On a drone's gimbal the camera plate tilts on two pivots, and this piece is the undriven one. From the tilt axis, the plate's back lies 18 mm ahead, with M3 screws coming through it at 22 mm above and 23 mm below; a hollow 10 mm shaft on the axis must be held fast, and a 4 mm dowel, 13.5 mm ahead of the axis, must stand out 14 mm sideways as the tilt stop; the plate that stops it meets it 12 mm out from this piece. The servo can drive the dowel against its stop with 1.2 N·m, the cameras add about 10 N at 3 g, and 40 are made a year for outdoor work.

Stop force rules here: 1.2 N·m at 13.5 mm is 89 N on the dowel. Acting 12 mm out, it bends the dowel with 1.07 N·m, which is 170 MPa in a 4 mm pin; 304 stainless yields at about 205 MPa, so it holds, with little to spare. In a hole 6 mm long the same load presses on the aluminium with about 60 MPa, far below its yield of 276 MPa. A block 6 mm thick gives it a press fit as long as the block is thick, and leaves 1.5 mm beside an M3 thread in its edge.

The profile is laser cut from aluminium 6061-T6, and the holes are drilled on a jig; then the bores for shaft and dowel are reamed, the dowel's to 4 N7, where an m6 dowel is always 0.008 to 0.028 mm over size and so a press fit, and the threads are tapped. It is a blunt triangle. The foot is 53 mm high, so that both plate screws sit inside it, and 11 mm deep at its ends for threads of 7 mm. From there it narrows to a nose 9 mm behind the axis.

The nose leaves 4 mm behind the shaft's bore, exactly the length of an M3 set screw that clamps the shaft from the rear. The shaft can then slide in last, through its bearing, and come out again for service. The dowel sits between the front face and the bore, clear of both plate screws.

The part in CadQuery (millimetres):

```python
"""Idler block, drawn lying on its side: the tilt axis is z, the plate lies ahead toward -x, and +y is up. The dowel stands out below z = 0."""

import cadquery as cq

PITCH = {2: 0.4, 2.5: 0.45, 3: 0.5, 4: 0.7}  # ISO 261 coarse threads
RUN_OUT = 2  # pilot hole beyond a blind thread
BLOCK_THREAD = 7
YOKE_GAP = 36
IDLER_D = 10
PITCH_STOP = (4, 20)
PITCH_STOP_R = 13.5
PIVOT_BLOCK_T = 6
PIVOT_BLOCK_NOSE = 9
PIVOT_BLOCK_SCREWS = (22, -23)


def tap(part, places, size, depth):
    """Blind threads in the part, from its current workplane."""
    part = part.pushPoints(places).hole(size, depth)
    return part.pushPoints(places).hole(size - PITCH[size], depth + RUN_OUT)


def pivot_block_side():
    top, low, front = PIVOT_BLOCK_SCREWS[0] + 4, PIVOT_BLOCK_SCREWS[1] - 4, -YOKE_GAP / 2
    return cq.Workplane("XY").polyline(
        [(front, top), (front + 11, top), (PIVOT_BLOCK_NOSE, 4), (PIVOT_BLOCK_NOSE, -4), (front + 11, low), (front, low)]
    ).close()


def pivot_block(bore_d):
    part = (
        pivot_block_side()
        .extrude(PIVOT_BLOCK_T)
        .edges("|Z and (>Y or <Y) and (not <X)").fillet(2)
        .edges("|Z and >X").fillet(5)
        .copyWorkplane(cq.Workplane("XY", origin=(0, 0, PIVOT_BLOCK_T)))
        .pushPoints([(0, 0)])
        .hole(bore_d, PIVOT_BLOCK_T)
        .copyWorkplane(cq.Workplane("ZY", origin=(-YOKE_GAP / 2, 0, PIVOT_BLOCK_T / 2)))
    )
    return tap(part, [(0, y) for y in PIVOT_BLOCK_SCREWS], 3, BLOCK_THREAD)


result = (
    pivot_block(IDLER_D)
    .copyWorkplane(cq.Workplane("YZ", origin=(PIVOT_BLOCK_NOSE, 0, PIVOT_BLOCK_T / 2)))
    .pushPoints([(0, 0)])
    .hole(3, PIVOT_BLOCK_NOSE)
    .copyWorkplane(cq.Workplane("XY", origin=(0, 0, PIVOT_BLOCK_T)))
    .pushPoints([(-PITCH_STOP_R, 0)])
    .hole(PITCH_STOP[0], PIVOT_BLOCK_T)
)
```
